Needed: the main spanwise member of a small drone's tailplane, 300 a year. The tailplane is 606 mm across and bolts to the fin through a centre rib 13 mm wide, so all air load comes in to the middle. Allow 20 N up or down in total; each half then acts about 140 mm out.

Measure y aft from the leading edge at the centre. The spar's middle plane is at y 77.5. There the space between the skins, glue allowed for, is 15.2 mm high at the centre and 13.2 mm at 248 mm out, even about the chord plane. End ribs stand against its rear face at 247 mm each side. A servo box ends at y 75.4, and the hinge web begins at y 98. The centre rib must cross the spar, and its lower part must stay whole.

Each half gives 10 N x 0.14 m = 1.4 N m at the centre. Spruce is light and strong along its grain, and 3 mm sheet can be laser-cut to the tapering height, so the spar touches both skins and holds them apart.

It runs 496 mm in one piece, from end rib to end rib, with no joint at the centre where the moment is greatest. There it is halved over the centre rib: a notch 13.2 mm wide comes up from below to 5 mm under the chord plane. Only 2.6 mm of the 15.2 mm height is lost.

The remaining 12.6 x 3 mm section has a modulus of about 80 mm³, so the stress is about 18 MPa, which spruce carries easily. The front face, at y 76, clears the servo box by 0.6 mm.

The part in FreeCAD (millimetres):

```python
"""Tailplane spar."""

import math
import FreeCAD as App
import Part
from FreeCAD import Vector

BOND = 0.1
SKIN_BOND = 0.18
PLY = 3
TRAILING_EDGE = 0.7  # height of each skin there
TIP_TURNS = (0, 15, 30, 45, 58, 70, 80, 87)
TAIL_HALF_SPAN = 303
TAIL_NOSE = 1043
TAIL_SWEEP = 45
TAIL_END = 1216
TAIL_TIP = 55
THIN_SHAPES, TAIL_WALL = {1: (0.13,) * 3, -1: (0.13,) * 3}, 0.75
TAIL_SPAR_Y = 1120.5
TAIL_RIB_W = 13
TAIL_HALVING = -5
ELEVATOR_LENGTH, ELEVATOR_GAP = 486, 2


def panel(straight, half_span, tip, nose, tail, full, rounding):
    """Stations of a straight-tapered panel whose leading edge rounds off into the tip."""
    stations = [(x, nose(x), tail(x), full(x)) for x in straight]
    for turn in map(math.radians, TIP_TURNS):
        x = half_span - tip + tip * math.sin(turn)
        back = rounding * (1 - math.cos(turn)) * (tail(x) - nose(x))
        stations.append((x, nose(x) + back, tail(x), full(x) * math.cos(turn) ** 0.3))
    return stations


TAIL_HALF = panel((14, 45, 85, 130, 172, 205, 230), TAIL_HALF_SPAN, TAIL_TIP, lambda x: TAIL_NOSE + TAIL_SWEEP * x / TAIL_HALF_SPAN,
                  lambda x: TAIL_END, lambda x: 1 + 0.1 * x / TAIL_HALF_SPAN, 0.4)
TAIL = (*((-x, *rest) for x, *rest in reversed(TAIL_HALF)), *TAIL_HALF)


def station_at(stations, x):
    a, b = next((a, b) for a, b in zip(stations, stations[1:]) if x <= b[0])
    return tuple(p + (q - p) * (x - a[0]) / (b[0] - a[0]) for p, q in zip(a, b))


def height(station, y, side, inset=0.0):
    """How far that side lies from the chord plane at y, inset under the outer skin."""
    (_, nose, tail, full), (a, b, c) = station, THIN_SHAPES[side]

    def outer(y):
        s = max((y - nose) / (tail - nose), 0)
        return full * (tail - nose) * math.sqrt(s) * (1 - s) * (a * (1 - s) ** 2 + 2 * b * s * (1 - s) + c * s * s) + TRAILING_EDGE * s

    return outer(y) - inset * math.hypot(1, (outer(y + 0.01) - outer(y)) / 0.01)


TAIL_RIB_X = ELEVATOR_LENGTH / 2 + ELEVATOR_GAP + 2


def spar_blank(stations, xs, y, thick):
    """About its own middle plane; xs are the runs in which it is smooth. Each edge follows one skin."""
    def edge(x, side):
        station = station_at(stations, x)
        return Vector(x, 0, side * min(height(station, y + k * thick / 2, side, TAIL_WALL + SKIN_BOND) for k in (-1, 1)))

    edges = []
    for side in (1, -1):
        for x0, x1 in zip(xs, xs[1:]):
            curve = Part.BSplineCurve()
            curve.interpolate([edge(x0 + (x1 - x0) * k / 4, side) for k in range(5)])
            edges.append(curve.toShape())
    for x in (xs[0], xs[-1]):
        edges.append(Part.makeLine(edge(x, 1), edge(x, -1)))
    return Part.Face(Part.Wire(Part.sortEdges(edges)[0]))


blank = spar_blank(TAIL, (-TAIL_RIB_X - 1, 0, TAIL_RIB_X + 1), TAIL_SPAR_Y, PLY)
spar = blank.extrude(Vector(0, PLY / 2, 0)).fuse(blank.extrude(Vector(0, -PLY / 2, 0)))
spar = spar.cut(Part.makeBox(TAIL_RIB_W + 2 * BOND, 2 * PLY, TAIL_HALVING + 10,
                             Vector(-TAIL_RIB_W / 2 - BOND, -PLY, -10)))  # halved over the centre rib

result = spar.removeSplitter()
Part.show(result)
```
